Last gear of a toy robot's wheel drive: it turns the axle on which the wheel sits. One per leg, 400,000 a year in all.

- Axle: steel, 2 mm, knurled where the gear sits. The gear must not slip on it.
- Driving pinion: nylon, 9 teeth, module 0.4, 20 degrees, profile shift +0.4, tip radius 2.31, root radius 1.42. Centre distance 8.2 mm.
- Heights along the axle, from the leg's seam: housing floor at 1.2, rounded with a 0.6 mm radius into a wall that stands 7.04 mm from the axle's middle; pinion from 1.4 to 3.8; above it, on the same shaft, a wheel of 6.7 mm radius that overlaps this gear.
- End play: 0.2 mm each way for the axle and for the pinion's shaft.
- Torque up to 14 mN m at 226 rpm, both ways.
- Greased; indoors; it should run quietly.

Centre distance and module leave 2 x 8.2 / 0.4 - 9 = 32 teeth, and the pinion's shift calls for -0.4 here. What remains open is material, width and tooth height.

Acetal is stiff, slides well on nylon and moulds accurately enough for module 0.4. At 14 mN m the pitch radius of 6.4 mm gives 2.2 N on a tooth. A tooth is 1.6 mm wide, 0.6 mm thick at its root and 0.94 mm high. With the whole force at its tip, 6 x 2.2 x 0.94 / (1.6 x 0.6 x 0.6) makes about 22 MPa, still well below the 60 MPa or so at which acetal yields.

The gear lies from 1.4 to 3.3. That leaves 0.5 mm under the overlapping wheel, and still 0.1 when both shafts have used up their end play toward each other. Toward the floor a flat gear doesn't have its full 0.2 mm: after 0.14 its tooth tips meet the rounding at the housing's wall, and rub there. So the teeth stand back 0.15 mm from the disc inside them. At the tips the rounding is 0.06 mm high, which leaves 0.09 mm when the disc lies on the floor. Both faces have this step, so that the gear can be pressed on either way round.

Tips are 1.15 modules high, a little more than usual, so that the next tooth takes over before the last lets go, even with play. They still clear the pinion's root by 0.08 mm.

The bore is 1.96 mm, a press fit whose knurl bites, with a lead-in at each end. A disc with so low a step has no thick spots to sink.

CAD program (CadQuery, mm):

```python
"""Axle gear."""

import math
import cadquery as cq

MODULE, SHIFT, BACKLASH = 0.4, 0.4, 0.04
Z_WHEEL = 32
AXLE_D = 2
LOW_TIER = (1.4, 3.3)
LAND = (0.15, 11)  # the disc inside the teeth stands proud of them on both faces: how far, and its diameter
PRESSURE = math.radians(20)
TOOTH = (1.15, 1.2)


def polar(radius, degrees):
    return (radius * math.cos(math.radians(degrees)), radius * math.sin(math.radians(degrees)))


def tooth_angle(teeth, shift, radius):
    """Half the angle of an involute tooth at that radius."""
    pitch = MODULE * teeth / 2
    there = math.acos(min(pitch * math.cos(PRESSURE) / radius, 1))
    return (math.pi / 2 + 2 * shift * math.tan(PRESSURE)) / teeth - BACKLASH / (2 * pitch) + math.tan(PRESSURE) - PRESSURE - math.tan(there) + there


def spur(teeth, shift, low, high):
    """A spur gear with a tooth on +x."""
    pitch = MODULE * teeth / 2
    root, tip = pitch + MODULE * (shift - TOOTH[1]), pitch + MODULE * (shift + TOOTH[0])
    flank = [(r, math.degrees(tooth_angle(teeth, shift, r))) for r in (root, (root + tip) / 2, tip)]
    outline = cq.Workplane("XY", origin=(0, 0, low))
    for k in range(teeth):
        middle = 360 * k / teeth
        rising, falling = [polar(r, middle - a) for r, a in flank], [polar(r, middle + a) for r, a in flank[::-1]]
        outline = outline.lineTo(*rising[0]) if k else outline.moveTo(*rising[0])
        outline = outline.threePointArc(*rising[1:]).lineTo(*falling[0]).threePointArc(*falling[1:])
    return outline.close().extrude(high - low)


(low, high), (proud, d) = LOW_TIER, LAND

# lies on the housing's floor, and keeps the tooth tips off the rounding at its wall
land = cq.Workplane("XY", origin=(0, 0, low)).circle(d / 2).extrude(high - low)

result = (
    spur(Z_WHEEL, -SHIFT, low + proud, high - proud)
    .union(land)
    .faces(">Z")
    .workplane(origin=(0, 0, high))
    .hole(AXLE_D - 0.04)
    .faces("<Z or >Z")
    .edges(cq.selectors.RadiusNthSelector(0))
    .chamfer(0.2)
)
```
